- This part carries the left drive unit of a delivery robot and lets its wheel follow the floor.
- Datum: the wheel's axis at the gearhead's front face. Distances are outward, rearward and up.
- Gearhead: 60 mm square, behind the datum face. Spigot 24 mm; four M4 screws on a 70 mm circle pass through to threads in the motor.
- Pivot: an 18 mm steel boss, which stays in for good, 130 mm ahead and 20.5 mm up, parallel to the wheel's axis. Travel 4° each way.
- Spring: 22 mm across, upright, 22 mm inward and 62 mm behind. Its foot is 23.5 mm up. A fixed 10 mm guide rod runs through it. Two rubber stops on the rod, 16 mm across, meet the spring's seat from above and below at the ends of the travel.
- A turning hub, 24 mm across, starts 6 mm outward.
- Loads: up to 190 N up and 95 N forward at the wheel, whose middle is 30 mm outward; spring up to 91 N.
- Indoors; 300 a year.

Pivot and gearhead lie in one upright plane; only the spring stands inward. One laser-cut plate with a single fold therefore joins all three. The steel is S235, because the pivot boss is welded in; zinc follows the welding.

The plate is 5 mm thick, which leaves 1 mm to the turning hub. Wheel and spring load it on opposite sides of its middle, and twist it with 190 x 27.5 + 91 x 24.5 = 7.5 N m. The neck behind the boss is about 32 mm high and twists by some 0.3°, so the wheel stays nearly upright.

Round the gearhead the plate keeps a land of at least 3 mm. The spigot's hole is 24.2 mm, so the spigot centres the gearhead.

At the tail a 30 mm wide seat is folded inward under the spring. At 91 N its bend sees about 18 MPa. The seat's slot is 14 mm long and 12 mm wide, so the arm can swing 4° without touching the 10 mm rod.

The part in CadQuery (millimetres):

```python
"""Left swing arm. The origin is on the floor, midway between the robot's drive wheels; x points outward, y rearward and z up. The brief's datum is at (150, 0, 63.5)."""

import math
import cadquery as cq

M4 = 4
CLEAR = {M4: 4.5}  # ISO 273, medium
WHEEL_D = 127
AXLE_Z = WHEEL_D / 2
GEAR_X = 150
GEAR_W = 60
GEAR_PCD = 70
GEAR_PILOT = 24
SWING_T = 5
PIVOT_Y = -130
PIVOT_Z = 84
PIVOT_BOSS = 18
SPRING_X, SPRING_Y, SEAT_Z, SEAT_W, SEAT_L, SEAT_SLOT = 128, 62, 82, 30, 34, (14, 12)
SWING_LAND, SWING_EYE, SWING_KNEE, SWING_TAIL, SWING_FOLD, SWING_R, SWING_RAKE = 3, 15, -60, 110, 94, 6, 4  # the swing arm's outline


def make_left_swing_arm():
    """Pivot eye in front, gearhead seat in the middle, and the spring's seat folded inward at the tail."""
    half, eye, tail, fold = GEAR_W / 2 + SWING_LAND, SWING_EYE, SWING_TAIL, SWING_FOLD
    plate = (
        cq.Workplane("YZ", origin=(GEAR_X, 0, 0))
        .polyline([
            (PIVOT_Y - eye, PIVOT_Z - eye), (SWING_KNEE, PIVOT_Z - eye), (-half, AXLE_Z - half), (half, AXLE_Z - half), (half + SWING_RAKE, fold),
            (SPRING_Y + SEAT_W / 2, fold), (SPRING_Y + SEAT_W / 2, tail), (-half, tail), (PIVOT_Y - eye, PIVOT_Z + eye),
        ])
        .close()
        .extrude(SWING_T)
        # every corner but the one where the seat folds away
        .edges("|X")
        .filter(lambda e: not (e.Center().y > SPRING_Y and e.Center().z < fold + 1))
        .fillet(SWING_R)
    )

    # The section of a bent strip, with an inside radius of one thickness
    inner, outer = GEAR_X, GEAR_X + SWING_T
    bend_x, bend_z = inner - SWING_T, SEAT_Z + 2 * SWING_T
    tip = GEAR_X - SEAT_L + 1
    seat = (
        cq.Workplane("XZ", origin=(0, SPRING_Y, 0))
        .moveTo(inner, fold + 1)
        .lineTo(inner, bend_z)
        .tangentArcPoint((bend_x, SEAT_Z + SWING_T), relative=False)
        .lineTo(tip, SEAT_Z + SWING_T)
        .lineTo(tip, SEAT_Z)
        .lineTo(bend_x, SEAT_Z)
        .tangentArcPoint((outer, bend_z), relative=False)
        .lineTo(outer, fold + 1)
        .close()
        .extrude(SEAT_W / 2, both=True)
    )
    slot = cq.Workplane("XY", origin=(SPRING_X, SPRING_Y, SEAT_Z)).slot2D(*SEAT_SLOT, angle=90).extrude(SWING_T)

    gearhead = cq.Workplane("YZ", origin=(GEAR_X, 0, AXLE_Z))
    pilot = gearhead.circle((GEAR_PILOT + 0.2) / 2).extrude(SWING_T)
    pitch = GEAR_PCD / math.sqrt(2)
    bolts = gearhead.rarray(pitch, pitch, 2, 2).circle(CLEAR[M4] / 2).extrude(SWING_T)
    pivot = cq.Workplane("YZ", origin=(GEAR_X, PIVOT_Y, PIVOT_Z)).circle((PIVOT_BOSS + 0.2) / 2).extrude(SWING_T)

    return plate.union(seat).cut(slot).cut(pilot).cut(bolts).cut(pivot)


result = make_left_swing_arm()
```
